A rover's wheel has to be joined to its axle so that it can be changed from outside. The datum is the axle's collar face, outward positive, in mm.

**Axle:** 20 seat, 31 long, with a 6 x 6 x 25 key and an M8 thread in its end. A 32 cap plate and an M8 screw are provided.

**Wheel:** two sheet halves, 5 thick together, with their inner face at 5.5. They have a 44.4 centre hole and four 9 holes on a 70 circle for M8 bolts.

**Bearing housing:** it stands still behind the hub. Its 48 nose ends at -1 and steps up to 50 at -11. A lip seal sits in its end, and sand should be kept off it.

**Loads:** up to 608 N through the wheel's middle at 8, 430 N sideways at 150 radius, and 47 Nm when the brake drops.

We build 20 a year.

Torque settles the material. If the key alone takes 47 Nm, it presses with 4,700 N on 2.5 x 19 mm, about 100 MPa. 6061-T6 bears that, so the hub is turned from bar and its keyway broached.

The hub is 32 mm long on a 31 mm seat. The cap therefore bears on the hub and not on the axle's end, and the screw pulls the hub hard against the collar.

A 12 mm flange carries the wheel, with its face at 5.5 mm and four tapped M8 holes. The side push makes 64 Nm, or about 650 N in each of two bolts. When the wheel has turned one bolt into line with the push, that bolt takes about 920 N. A 44 mm spigot centres both wheel halves. Bore, spigot and wheel face come from one chucking, so the wheel runs true.

Behind the flange a skirt of 50 mm bore reaches back to -9.5 mm. It covers 8.5 mm of the housing's nose with 1 mm of air all round, and stops 1.5 mm before the step. It sheds sand before the lip seal has to deal with it.

The part in OpenSCAD (millimetres):

```openscad
// Hub. Its skirt runs over the housing's nose and sheds sand before it reaches the seal.

$fn = 192;
eps = 0.01;

LEAD_IN = 0.5;  // chamfer on bores, spigots and shaft ends
TRACK = 544;
RIM_T = 2.5;
WHEEL_BOLT_CIRCLE = 70;
WALL_X = 208;  // half the width of the rover's body
BEARING_BORE = 20;
HOUSING_END = 55;
HUB_SHOULDER = HOUSING_END + 1;
HUB_KEY = [6, 25, 3.5, 2.8];
WHEEL_Z = TRACK / 2 - WALL_X;
HUB_L = 32;
HUB_D = 44;
HUB_FLANGE_D = 88;
HUB_FLANGE_T = 12;
HUB_PILOT_L = 9;
HUB_NOSE_D = 34;
HUB_FLATS = 66;  // its flange is squared between the bolts
HUB_FACE = WHEEL_Z - RIM_T - HUB_SHOULDER;
SKIRT_D = 56;
SKIRT_BORE = 50;
SKIRT_L = 3;

back = HUB_FACE - HUB_FLANGE_T;
step = HUB_FACE + HUB_PILOT_L;

module ring(circle, count, start = 0, z = 0) {
    for (k = [0 : count - 1])
        rotate([0, 0, start + 360 * k / count])
            translate([circle / 2, 0, z])
                children();
}

// A closed outline of (radius, z), to be revolved about z.
module half_section() {
    polygon([
        [BEARING_BORE / 2, LEAD_IN],
        [BEARING_BORE / 2 + LEAD_IN, 0],
        [SKIRT_BORE / 2, 0],
        [SKIRT_BORE / 2, back - SKIRT_L + LEAD_IN],
        [SKIRT_BORE / 2 + LEAD_IN, back - SKIRT_L],
        [SKIRT_D / 2 - LEAD_IN, back - SKIRT_L],
        [SKIRT_D / 2, back - SKIRT_L + LEAD_IN],
        [SKIRT_D / 2, back],
        [HUB_FLANGE_D / 2 - LEAD_IN, back],
        [HUB_FLANGE_D / 2, back + LEAD_IN],
        [HUB_FLANGE_D / 2, HUB_FACE - LEAD_IN],
        [HUB_FLANGE_D / 2 - LEAD_IN, HUB_FACE],
        [HUB_D / 2, HUB_FACE],
        [HUB_D / 2, step - LEAD_IN],
        [HUB_D / 2 - LEAD_IN, step],
        [HUB_NOSE_D / 2, step],
        [HUB_NOSE_D / 2, HUB_L - LEAD_IN],
        [HUB_NOSE_D / 2 - LEAD_IN, HUB_L],
        [BEARING_BORE / 2 + LEAD_IN, HUB_L],
        [BEARING_BORE / 2, HUB_L - LEAD_IN]
    ]);
}

module hub() {
    difference() {
        intersection() {
            rotate_extrude() half_section();
            cube([HUB_FLATS, HUB_FLATS, 3 * HUB_L], center = true);
        }
        // keyway
        translate([0, -HUB_KEY[0] / 2, -eps])
            cube([BEARING_BORE / 2 + HUB_KEY[3], HUB_KEY[0], HUB_L + 2 * eps]);
        ring(WHEEL_BOLT_CIRCLE, 4, 45)
            cylinder(h = 2 * HUB_L, d = 8, center = true);  // M8
    }
}

hub();
```
